- Closes the front strip of the roof on an outdoor charging cabinet and keeps rain out.
- Datum: the seam with the rear roof, on the cabinet's centreline; heights are above ground.
- At the seam the rear roof is 800 mm wide. Its top is level at 2135 mm over the middle 540 mm, then falls at 10° to each side. Both surfaces must run on without a step.
- The front panel's outer face lies 134 mm ahead of the seam. The side faces stand 400 mm from the centreline. A flat bevel joins them at each corner, from 120 mm ahead at 400 mm out to 134 mm ahead at 370 mm out.
- These upright sheets are steel and end against the roof's underside. Two frame rails, 40 mm wide and 255 mm either side of centre, also lie under it.
- The lifting eyes sit behind the seam and don't load this part.
- Rain, snow, road salt, -25 to 45 °C.
- 800 a year.

The part has to carry the rear roof's section forward and cover the top edges of the front sheets. I make it from one piece of 2 mm steel DC01, laser cut and given two 10° bends. One blank avoids seams along the bends, where water runs down. Steel can be welded to the steel around it and powder coated together with the body.

The sheet is 137 mm deep, so it stands 3 mm ahead of the front panel. The corners are cut parallel to the bevels and stand out by the same 3 mm. The joint with the front panel and the bevels therefore lies under the roof, and rain doesn't fall straight onto it. At the sides the sheet ends at 800 mm, level with the rear roof.

The two rails hold up the level part, which leaves 470 mm free between them. The front panel supports the front edge. At the seam the sheet is only joined to the equally thin rear roof, so there it bridges the 470 mm by itself. Under 2 kPa of snow, a strip of that span is stressed to 83 MPa and sags by about 9 mm. DC01 may yield from 140 MPa, so the sheet needs no ribs of its own.

The model, in OpenSCAD:

```openscad
// Front roof. x runs forward and is 360 at the seam with the rear roof; y runs across from the centreline, z up from the ground.

$fn = 96;

T = 2;  // sheet of body and doors; all bends have an inside radius of one thickness
HALF = 400;
HEIGHT = 2135;
CREST = 270;
ROOF_ANGLE = 10;
ROOF_X = 497;
EAVE = HEIGHT - (HALF - CREST) * tan(ROOF_ANGLE);
SEAM_X = 360;  // seam with the rear roof
CHEEK_X = 480;
SLANT = 25;
FRONT_X = 494;

BEND_STEPS = 4;
eps = 1;

// Points on an arc around the centre of the bend at the crest
function bend(r, from, to) = [
    for (i = [0 : BEND_STEPS])
        let (a = from + (to - from) * i / BEND_STEPS)
        [CREST - 2 * T * tan(ROOF_ANGLE / 2) + r * cos(a), HEIGHT - 2 * T + r * sin(a)]
];

// Section (y, z) of one half of the folded sheet, the metal below the roof line
module half_section() {
    polygon(concat(
        [[HALF, EAVE]],
        bend(2 * T, 90 - ROOF_ANGLE, 90),
        [[0, HEIGHT], [0, HEIGHT - T]],
        bend(T, 90, 90 - ROOF_ANGLE),
        [[HALF - T * sin(ROOF_ANGLE), EAVE - T * cos(ROOF_ANGLE)]]
    ));
}

module sheet() {
    translate([SEAM_X, 0, 0])
        rotate([90, 0, 90])
            linear_extrude(ROOF_X - SEAM_X)
                for (side = [0, 1])
                    mirror([side, 0]) half_section();
}

// Everything beyond the slanted cut, which lies 3 mm outside the cabinet's bevel
module bevel() {
    translate([CHEEK_X, HALF, EAVE - T - eps])
        rotate(SLANT)
            translate([ROOF_X - FRONT_X, -50, 0])
                cube([20, 100, HEIGHT - EAVE + T + 2 * eps]);
}

difference() {
    sheet();
    for (side = [0, 1])
        mirror([0, side, 0]) bevel();
}
```
